A diving robot changes its weight by moving a piston in this part, whose front is open to fresh or sea water at up to 20 m (0.2 MPa) and whose inside behind the piston is dry. Measured forward from its aft end: the 89.4 mm piston, with two O-rings made for a 90 mm bore, moves its front face between 142 and 214 mm and must be stopped at 214 mm, even when the drive stalls at 2.5 kN; a cap closes the aft end with a 16 mm long spigot for the same bore, stepped up to 90.7 mm over its first 7 mm, with an O-ring near its tip and four M3 threads, radial, 5 mm in. The part slides into the frame through 96.4 mm holes in plastic plates, and five are made a year.

The piston's seals set the bore at 90 mm, and the frame's holes allow 96 mm outside. That leaves a 3 mm wall, which sees only 0.2 × 48/3 = 3.2 MPa at depth.

Aluminium 6061-T6 is bored from thick tube and anodised, and the bore is polished for the sliding O-rings. Boring stops 4 mm short of the front end and leaves a lip with an 86 mm opening. The lip is the piston's outer stop: at 2.5 kN its root sees 2,500/(π × 90 × 4) = 2.2 MPa in shear, and no separate ring can come loose. The total length is 218 mm.

The cap is held by four countersunk M3 screws through the wall. Where they cross, the mouth is bored out to 90.8 mm. The O-rings are 91 mm outside when free, so they are squeezed by only 0.1 mm there instead of 0.5 mm, and pass the holes without being nicked if the holes' inner edges are deburred. A taper then leads them into the bore.

The part in FreeCAD (millimetres):

```python
"""Buoyancy cylinder. z = 0 is its front end, with the lip, and z runs aft; the aft end is at z = 218."""

import math
import FreeCAD as App
import Part
from FreeCAD import Vector

FORMER_T = 10
SHOULDER_FORMER = 282
CYL_D, CYL_BORE, CYL_X, CYL_LIP = 96, 90, (74, SHOULDER_FORMER + FORMER_T), 4
UP = Vector(0, 0, 1)
CLEAR = {3: 3.4, 4: 4.5, 5: 5.5, 6: 6.6}


def circle_of(pcd, count=4, start=45, centre=(0, 0)):
    return [(centre[0] + pcd / 2 * math.cos(a), centre[1] + pcd / 2 * math.sin(a)) for a in (math.radians(start + 360 * k / count) for k in range(count))]


def section(*corners):
    """Half the section of a round piece, from (diameter, z) corners."""
    points = [Vector(d / 2, 0, z) for d, z in corners]
    return Part.Face(Part.makePolygon(points + points[:1]))


def drill_round(part, diameter, z, d, depth, sink):
    """Four radial holes."""
    profile = section((0, -1), (sink + 2, -1), (d, (sink - d) / 2), (d, depth), (0, depth))
    tool = profile.revolve(Vector(0, 0, 0), UP, 360)
    tools = []
    for x, y in circle_of(diameter):
        place = App.Placement(Vector(x, y, z), App.Rotation(UP, Vector(-x, -y, 0)))
        tools.append(tool.transformed(place.toMatrix()))
    return part.cut(tools)


RELIEF, RELIEF_L = 0.8, 7.3  # where screws cross a tube's mouth it is bored wider, so that their holes don't nick the O-rings on the way in


def mouth(seat):
    """The lead-in of a tube, from its end inward."""
    return [(seat + RELIEF + 0.8, 0), (seat + RELIEF, 0.6), (seat + RELIEF, RELIEF_L), (seat, RELIEF_L + 1.5)]


RADIAL_Z = 5  # the screws that keep a cap in its tube, from the tube's end
RADIAL_SINK = 6.8


def make_buoyancy_cylinder():
    length = CYL_X[1] - CYL_X[0]
    profile = section((CYL_BORE - 4, 0), (CYL_D, 0), (CYL_D, length), *[(d, length - z) for d, z in mouth(CYL_BORE)], (CYL_BORE, CYL_LIP), (CYL_BORE - 4, CYL_LIP))
    tube = profile.revolve(Vector(0, 0, 0), UP, 360)
    return drill_round(tube, CYL_D, length - RADIAL_Z, CLEAR[3], 3.5, sink=RADIAL_SINK)


result = make_buoyancy_cylinder()
Part.show(result)
```
